- The heart of a replaceable shaft-seal cartridge for an underwater thruster.
- Datum: floor of the housing's cavity; outward is plus. Cavity 15.8 mm across and 9 mm deep; its floor has a 5.5 mm hole for the shaft.
- Shaft: 5 mm, ground as far as +16.6, turning at 3300 rpm. This part also supports it sideways. A 1.5 mm washer and a nut, whose face is at +18.4, follow.
- Two bought lip seals, 5 × 9 × 3 mm, both facing the sea, with oil between them.
- A 12.42 × 1.78 O-ring seals the cavity.
- A clear sleeve of 12.5 mm bore is bonded round the outer part, from +7 on. The bond may hold oil but not sea pressure.
- Sea at 0.75 MPa. The oil is filled with the shaft upright, before the outer seal goes in.
- 900 a year.

Sea pressure may not rest on the bond, so both lip seals and the O-ring sit in one solid piece. It is turned from brass, which makes a good bearing for a steel shaft in oil.

The core is 16 mm long, which leaves 0.9 mm of play under the washer and nut. Its 15.75 mm spigot carries the O-ring in a 13 mm groove, where the cord is squeezed 21%. A 9 mm seat, 3 mm deep, at each end takes a lip seal. The shoulder behind the outer one carries 0.75 × 44 mm² = 33 N.

Between the seats, a bore reamed to 5.03 mm supports the shaft over 10 mm. A 7 mm waist from +8 to +12 forms the oil room inside the sleeve, about 0.34 ml. A 1.5 mm cross hole feeds the bearing.

Two 1 mm holes lead from the outer seal's seat into the oil room, one to fill and one to vent. The pressed-in seal then shuts both.

CAD program (OpenSCAD, mm):

```openscad
// Cartridge core.

$fn = 96;
eps = 0.01;

EDGE = 0.3;
LEAD_IN = 0.6;
SHAFT_D = 5;
CAVITY_D = 15.8;
CARTRIDGE_L = 16;
CORE_D = 12.3;
CORE_SPIGOT = 7;
LIP_D = 9;
LIP_W = 3;
OIL_HOLE = 1.5;
CORE_BORE = SHAFT_D + 0.03;  // the shaft's second bearing, running in the oil
SPIGOT_D = CAVITY_D - 0.05;
CORE_OUT = [
    [SPIGOT_D / 2 - LEAD_IN, 0],
    [SPIGOT_D / 2, LEAD_IN],
    [SPIGOT_D / 2, CORE_SPIGOT],
    [CORE_D / 2, CORE_SPIGOT],
    [CORE_D / 2, CARTRIDGE_L - EDGE],
    [CORE_D / 2 - EDGE, CARTRIDGE_L]
];
CORE_IN = [  // from the top down
    [LIP_D / 2 + EDGE, CARTRIDGE_L],
    [LIP_D / 2, CARTRIDGE_L - EDGE],
    [LIP_D / 2, CARTRIDGE_L - LIP_W],
    [CORE_BORE / 2, CARTRIDGE_L - LIP_W],
    [CORE_BORE / 2, LIP_W],
    [LIP_D / 2, LIP_W],
    [LIP_D / 2, EDGE],
    [LIP_D / 2 + EDGE, 0]
];
CORE_GROOVE = [13, 2.5, 5];  // O-ring and both lip seals sit in the brass, so no bonded joint leads to the hull
CORE_WAIST = [7, 8, 12];  // the oil room
OIL_HOLE_Z = 10;
// fill hole and vent, from the outer seal's seat through the oil room's roof
FILL_D = 1;
FILL_PITCH = 7.7;
FILL_L = 2;

// The sketch that the core is revolved from: grooves are sunk from outside, as [diameter, start, end].
module half_section() {
    difference() {
        polygon(concat(CORE_OUT, CORE_IN));
        for (g = [CORE_GROOVE, CORE_WAIST])
            translate([g[0] / 2, g[1]])
                square([g[0], g[2] - g[1]]);
    }
}

function drill_point(d) = d / 2 / tan(59);

// A blind hole down from z = 0, with its drill's point.
module drilled(d, depth) {
    rotate_extrude()
        polygon([
            [0, eps],
            [0, -depth - drill_point(d)],
            [d / 2, -depth],
            [d / 2, eps]
        ]);
}

difference() {
    rotate_extrude()
        half_section();

    // feeds the bearing
    translate([0, 0, OIL_HOLE_Z])
        rotate([90, 0, 0])
            cylinder(d = OIL_HOLE, h = CORE_D, center = true);

    for (x = [-FILL_PITCH / 2, FILL_PITCH / 2])
        translate([x, 0, CARTRIDGE_L - LIP_W])
            drilled(FILL_D, FILL_L);
}
```
